Closes the 31 mm hub of a spinning toy and carries the pivot of a finger cap. Zero height is the hub's edge.
- Hub wall: 0.8 mm. Three posts on radius 13.3 mm at 90°, 210° and 330°, with pilots for 1.4 mm screws.
- Motor can: 8.5 mm, on the axis, rear rim at −0.1 mm. Two 0.7 mm leads leave it at 178°. It needs cooling air.
- Circuit board: top at −4.0 mm, to be held down; its charge lamp must show.
- Notches to close above a switch (255°, 4.5 mm wide, top −2.6 mm) and a socket (157.5°, 8 mm wide, top −1.6 mm).
- Bearing: 3 × 6 × 2.5 mm, from 2.5 to 5.0 mm, inner ring 3.9 mm outside. The cap's hub, 7.8 mm across, turns down to 2.1 mm.
- Load: 10 N down in use, 130 N once in assembly, none on the cells beside the motor.
- Spare mass belongs opposite the socket, between 275° and 5°.
- Black; 200,000 yearly.

A thin lid can't take 130 N in its middle, but the motor's can stands right under it. So a cup under the centre seats on the can's rear rim and reaches 1.6 mm down its side to centre on it. The load goes into the can and past the cells. A cone at the post's root, 5.8 mm across, spreads the push toward the cup.

I mould it in black PP, 0.7 mm thick, with a bead round the edge. The middle rises in a low dome to give the leads room, and the cup has a 3.4 mm slot where they leave. The hole for the bearing's screw is blind and leaves 0.5 mm of plastic over them.

Two tongues fill the notches down to 0.1 mm above the switch and the socket. Four feet reach the board and hold it down; two are long arcs, at about 276° to 322° and 338° to 2°, and these are the counterweight. Eight 2 mm vents let in the air and show the lamp.

The part in FreeCAD (millimetres):

```python
"""Lid."""

import math

import FreeCAD as App
import Part
from FreeCAD import Vector

WALL = 0.8
HUB_R = 15.5
HUB_TOP_Z = 36.9
WELL_Z = 15.8
WELL_FLOOR = 1
POST_CIRCLE = 13.3
POST_ANGLE = 90
SWITCH_ANGLE = 255
SWITCH_NOTCH_W = 4.5
USB_ANGLE = 157.5
USB_NOTCH_W = 8  # for a micro-USB B socket
HEIGHT = 44.5
BEARING = (3, 6, 2.5)  # MR63ZZ: bore, outside, width
BEARING_DEPTH = 2.6  # from the cap's face to the bearing
POST_PLAY = 0.02  # in the inner ring
SHOULDER_D = 3.9  # bears on the inner ring only
PIVOT_PLAY = 0.2  # the post ends this far inside the bearing, so that the screw clamps the ring
LID_R = 15.3
LID_T = 0.7
LID_BEAD = (0.7, 0.3)  # width, height
LID_DOME = (6.5, 37.8)  # room for the motor's leads: radius, ceiling
LID_CUP = (3.7, 1.7)  # bears on the can's rear rim and centres on it: inside radius of the seat, depth under the lid
LID_CONE = (2.9, 0.7)  # round the post's root, so that the dome bears the push that snaps the top cap on: radius, height
LID_SLOT_W = 3.4  # lets the motor's leads out of the cup
LID_VENTS = (8, 2, 9.2, 0)  # the motor's air comes in here, and the charge lamp shines out: count, diameter, circle, angle
LID_FOOT = (14, 1.2)  # centres the lid and holds the board down: circle, width
LID_FEET = [(68, 4), (182, 4), (278, 42), (340, 20)]  # from angle, length in degrees; the two long ones balance the USB socket
LID_PLAY = 0.1
PILOT = 1.1
CLEARANCE = 1.6
PIVOT_SCREW_L = 3
MOTOR_D = 8.5
MOTOR_L = 20
MOTOR_Z = WELL_Z + WELL_FLOOR
MOTOR_REAR_Z = MOTOR_Z + MOTOR_L
BOARD_T = 0.8
BOARD_Z = 32.1
BOARD_TOP_Z = BOARD_Z + BOARD_T
SWITCH_BODY = (2.6, 6.7, 1.4)  # MSK-12C02: deep, wide, high
USB_SHELL = (5, 7.4, 2.4)  # micro-USB B: deep, wide, high
MOTOR_LEAD_ANGLE = 178  # the way that the leads leave the can


def polar(radius, angle, z=0):
    """The point at this radius and angle."""
    turn = math.radians(angle)
    return Vector(radius * math.cos(turn), radius * math.sin(turn), z)


def arc(radius, start, length, z=0):
    """About the axis, from this angle on for so many degrees."""
    return Part.Arc(*[polar(radius, start + share * length, z) for share in (0, 0.5, 1)]).toShape()


def bar(length, width, bottom, top, angle):
    """A box from the axis outwards at this angle."""
    box = Part.makeBox(length, width, top - bottom, Vector(0, -width / 2, bottom))
    return box.rotated(Vector(0, 0, 0), Vector(0, 0, 1), angle)


def revolved(points, rounds=None):
    """A profile of (radius, height) turned about z; rounds gives the radius at some of its corners."""
    corners = [Vector(r, 0, z) for r, z in points]
    path = []  # where the outline comes to each corner, the middle of its round, where it leaves
    for index, corner in enumerate(corners):
        radius = (rounds or {}).get(index, 0)
        if radius:
            back = (corners[index - 1] - corner).normalize()
            on = (corners[(index + 1) % len(corners)] - corner).normalize()
            half = back.getAngle(on) / 2
            inward = (back + on).normalize()
            reach = radius / math.tan(half)
            path.append((corner + back * reach, corner + inward * (radius / math.sin(half) - radius), corner + on * reach))
        else:
            path.append((corner, None, corner))
    edges = []
    for index, (start, middle, end) in enumerate(path):
        if middle is not None:
            edges.append(Part.Arc(start, middle, end).toShape())
        edges.append(Part.LineSegment(end, path[(index + 1) % len(path)][0]).toShape())
    return Part.Face(Part.Wire(edges)).revolve(Vector(0, 0, 0), Vector(0, 0, 1), 360)


def pivot_post(root, tip, coat=0):
    """A shoulder and a seat for a bearing's inner ring, from the height root to the bearing's far face at tip; a coat fills the seat up to size."""
    way, seat = math.copysign(1, tip - root), (BEARING[0] - POST_PLAY) / 2 - coat
    shoulder, end = tip - way * BEARING[2], tip - way * PIVOT_PLAY
    return revolved([(0, root), (SHOULDER_D / 2, root), (SHOULDER_D / 2, shoulder), (seat, shoulder), (seat, end - way * 0.3), (seat - 0.15, end), (0, end)])


def slot_arc(radius, width, start, length, z):
    """The outline of a round-ended slot along an arc about the axis."""
    half, end = width / 2, start + length
    return Part.Wire([
        arc(radius + half, start, length, z),
        Part.Arc(polar(radius + half, end, z), polar(radius, end, z) + polar(half, end + 90), polar(radius - half, end, z)).toShape(),
        arc(radius - half, end, -length, z),
        Part.Arc(polar(radius - half, start, z), polar(radius, start, z) + polar(half, start - 90), polar(radius + half, start, z)).toShape(),
    ])


def make_lid():
    """Lies on the hub's edge, which is its z = 0. Its cup stands on the motor's can, so that a pinch or a fall on the top cap goes past the cells."""
    room, ceiling, post_top = LID_DOME[0], LID_DOME[1] - HUB_TOP_Z, HEIGHT - BEARING_DEPTH - HUB_TOP_Z
    (seat, depth), rear, bore = LID_CUP, MOTOR_REAR_Z - HUB_TOP_Z, (MOTOR_D + LID_PLAY) / 2
    bead = LID_R - LID_BEAD[0]
    high = LID_T + LID_BEAD[1]

    cup = revolved([(seat, ceiling), (seat, rear), (bore, rear), (bore, 0.4 - depth), (bore + 0.25, -depth), (bore + LID_T + 0.05, -depth), (bore + LID_T + 0.1, ceiling)])
    cup = cup.cut(bar(room, LID_SLOT_W, -depth, ceiling, MOTOR_LEAD_ANGLE))

    lid = revolved([(0, ceiling), (room, ceiling), (room + ceiling, 0), (LID_R, 0), (LID_R, high), (bead + 0.1, high), (bead, LID_T), (room + ceiling + 0.3, LID_T),
                    (room + 0.3, ceiling + LID_T), (0, ceiling + LID_T)], {4: 0.4, 8: 0.6})
    parts = [cup, pivot_post(ceiling + 0.2, post_top)]
    parts.append(Part.makeCone(LID_CONE[0], SHOULDER_D / 2, LID_CONE[1], Vector(0, 0, ceiling + LID_T)))

    count, diameter, circle, first = LID_VENTS
    holes = [Part.makeCylinder(diameter / 2, 3, polar(circle, first + i * 360 / count, -1)) for i in range(count)]

    for angle, gap, part in ((SWITCH_ANGLE, SWITCH_NOTCH_W, SWITCH_BODY), (USB_ANGLE, USB_NOTCH_W, USB_SHELL)):
        bottom = BOARD_TOP_Z + part[2] + LID_PLAY - HUB_TOP_Z
        ring = Part.makeCylinder(LID_R, -bottom, Vector(0, 0, bottom))
        ring = ring.cut(Part.makeCylinder(LID_R - WALL, 2 - bottom, Vector(0, 0, bottom - 1)))
        parts.append(ring.common(bar(HUB_R, gap - 2 * LID_PLAY, bottom - 1, 1, angle)))

    foot_h = HUB_TOP_Z - BOARD_TOP_Z
    foot_end_w = LID_FOOT[1] - 2 * foot_h * math.tan(math.radians(1))
    for start, length in LID_FEET:
        root = slot_arc(LID_FOOT[0], LID_FOOT[1], start, length, 0)
        end = slot_arc(LID_FOOT[0], foot_end_w, start, length, -foot_h)
        parts.append(Part.makeLoft([root, end], True, True))

    pilot_h = PIVOT_SCREW_L + 0.6  # blind, so that the screw never meets the motor's leads
    holes.append(Part.makeCylinder(PILOT / 2, pilot_h, Vector(0, 0, post_top - pilot_h)))
    holes += [Part.makeCylinder(CLEARANCE / 2, 3, polar(POST_CIRCLE, POST_ANGLE + i * 120, -1)) for i in range(3)]

    return lid.multiFuse(parts).cut(holes).removeSplitter()


result = make_lid()
Part.show(result)
```
